A push rod in a robot's levelling linkage swings on an 8 mm pin that stands out from a flat plate, and this part must support the pin's free end. From the plate's face, the rod's eye and its spacers take up 21 mm, and the pin's head, 12.96 mm in diameter and 3 mm thick, lies just beyond them; the pin goes in from that side. Taking the pin's axis as origin, two M4 screws come through the plate 25.6 mm below it, 19.8 mm in front and 2.2 mm behind, with a 4 mm dowel 8.8 mm in front. The rod, 15 mm square with a lock nut 16 mm across flats, swings from 12° forward of upright to 15° below level at the front. It pulls or pushes with about 300 N; 300 blocks are built a year. On the side of the pin's head the robot's forearm, when raised, swings past 27 mm from the plate's face.

The support has to reach round the rod without touching it. The rod sweeps the front and the top, and the screws come through below, so the connection goes there. That gives an L-shaped block: a foot on the plate and a cheek that rises on the far side.

It is milled from 6061-T6. The cheek's share is about half of 300 N, so stiffness comes easily.

The foot is 12 mm high and 26 mm deep. Its top lies 19.6 mm below the pin, which leaves about 4 mm under the lock nut at the rod's lowest angle. The two M4 threads and the dowel hole lie in the middle of its height. One dowel lets the block turn by the screws' play in their 4.5 mm holes, about 0.6 mm at the pin, so the screws are tightened with the pin in place.

The cheek starts 21 mm from the plate and is 5 mm thick. That leaves 1 mm to the forearm, so it can't grow outward. Its 13 mm bore goes right through, so the pin slides in from outside and its 3 mm head then sits in the bore with a close fit. The block is 40 mm wide. A spare 4 mm hole lies near the top. Whatever is put through it must stand less than 1 mm proud on the inside, as the lock nut's corners pass there with 1.3 mm to spare.

The part in build123d (millimetres):

```python
"""Pivot block, whose cheek steadies the pin's head. The origin is the robot's elbow axis; the pin's axis, FRONT_PIVOT, lies at
x = -49.2, y = 56.6. The front is toward -x and y is up; z = 0 lies against the plate, and the block runs from there toward -z."""

import math
from build123d import *

def reach(point, length, angle):
    """The point that lies a length away from another, at an angle."""
    return point[0] + length * math.cos(math.radians(angle)), point[1] + length * math.sin(math.radians(angle))


PITCH = {2: 0.4, 2.5: 0.45, 3: 0.5, 4: 0.7, 5: 0.8, 6: 1, 8: 1.25, 10: 1, 12: 1.25, 16: 1, 17: 1}  # fine from M10 up
TAP_DRILL = {3: 2.5, 4: 3.3, 5: 4.2, 6: 5, 8: 6.8, 10: 9, 12: 10.8}
DOWEL_L, DOWEL_ROOM = {3: 8, 4: 10, 5: 12}, 1  # ISO 2338; as a rule half is pressed in, and the other half has room behind it
DRILL_POINT = math.tan(math.radians(20))
LEAD_IN = 0.5  # chamfer on seats, spigots and shaft ends
DOWEL_LEAD_IN = 0.3
SMALL_R = 2
FRONT_R, FRONT_ANGLE = 75, 131
FRONT_BEARING = (8, 19, 6)
EYE_SPACER = 4.5
EYE_ROOM = 2 * (FRONT_BEARING[2] + EYE_SPACER)
LEVEL_FRONT = -76
LEVEL_CHIN = 25
BLOCK_L, BLOCK_TOP, BLOCK_SCREWS = 40, 84, [(-69, 31), (-47, 31)]
BLOCK_HOLE = (-54, 77)
BLOCK_FOOT, BLOCK_CHEEK, BLOCK_THREAD, BLOCK_DOWEL = 12, 5, (4, 12), (-58, 31)
PIN_HEAD_D = 13
FRONT_PIVOT = reach((0, 0), FRONT_R, FRONT_ANGLE)
OVER = Rot(180, 0, 0)


class Turned(BasePartObject):
    """A body of revolution about z, from its half section as (diameter, z)."""

    def __init__(self, section, mode=Mode.ADD):
        with BuildPart() as body:
            with BuildSketch(Plane.XZ):
                Polygon(*[(d / 2, z) for d, z in section], align=None)
            revolve(axis=Axis.Z)
        super().__init__(body.part, mode=mode)


def cut_down(section):
    """Cuts a round hole from the current places downward; section runs from its mouth to its floor."""
    Turned([(0, section[0][1]), *section, *([(0, section[-1][1])] if section[-1][0] else [])], Mode.SUBTRACT)


def plain_hole(d, depth):
    cut_down([(d, 0), (d, -depth)])


def tapped_hole(size, depth):
    """A blind thread, with the tap drill three pitches deeper."""
    core, end = TAP_DRILL[size], depth + 3 * PITCH[size]
    cut_down([(size, 0), (size, -depth), (core, -depth), (core, -end), (0, -end - core / 2 * DRILL_POINT)])


def dowel_hole(d, room=0):
    """A blind reamed H7 hole for half a dowel."""
    depth = DOWEL_L[d] / 2 + room
    core, end = d - 0.2, depth + 1
    cut_down([(d + 2 * DOWEL_LEAD_IN, 0), (d, -DOWEL_LEAD_IN), (d, -depth), (core, -depth), (core, -end), (0, -end - core / 2 * DRILL_POINT)])


def seat(d, depth):
    """An H7 bore with its lead-in."""
    cut_down([(d + 2 * LEAD_IN, 0), (d, -LEAD_IN), (d, -depth)])


def below(points, z=0):
    """Places on a face that looks down."""
    return Locations(*[Pos(x, y, z) * OVER for x, y in points])


middle = LEVEL_FRONT + BLOCK_L / 2
with BuildPart() as block:
    with BuildSketch(), Locations((middle, LEVEL_CHIN)):
        RectangleRounded(BLOCK_L, BLOCK_TOP - LEVEL_CHIN, SMALL_R, align=(Align.CENTER, Align.MIN))
    extrude(amount=-EYE_ROOM - BLOCK_CHEEK)
    with Locations((middle, LEVEL_CHIN + BLOCK_FOOT)):
        Box(BLOCK_L, BLOCK_TOP, EYE_ROOM, align=(Align.CENTER, Align.MIN, Align.MAX), mode=Mode.SUBTRACT)
    with Locations(*BLOCK_SCREWS):
        tapped_hole(*BLOCK_THREAD)
    with Locations(BLOCK_DOWEL):
        dowel_hole(4, DOWEL_ROOM)
    with below([FRONT_PIVOT], -EYE_ROOM - BLOCK_CHEEK):
        seat(PIN_HEAD_D, BLOCK_CHEEK)
    with below([BLOCK_HOLE], -EYE_ROOM - BLOCK_CHEEK):
        plain_hole(4, BLOCK_CHEEK)

result = block.part
```
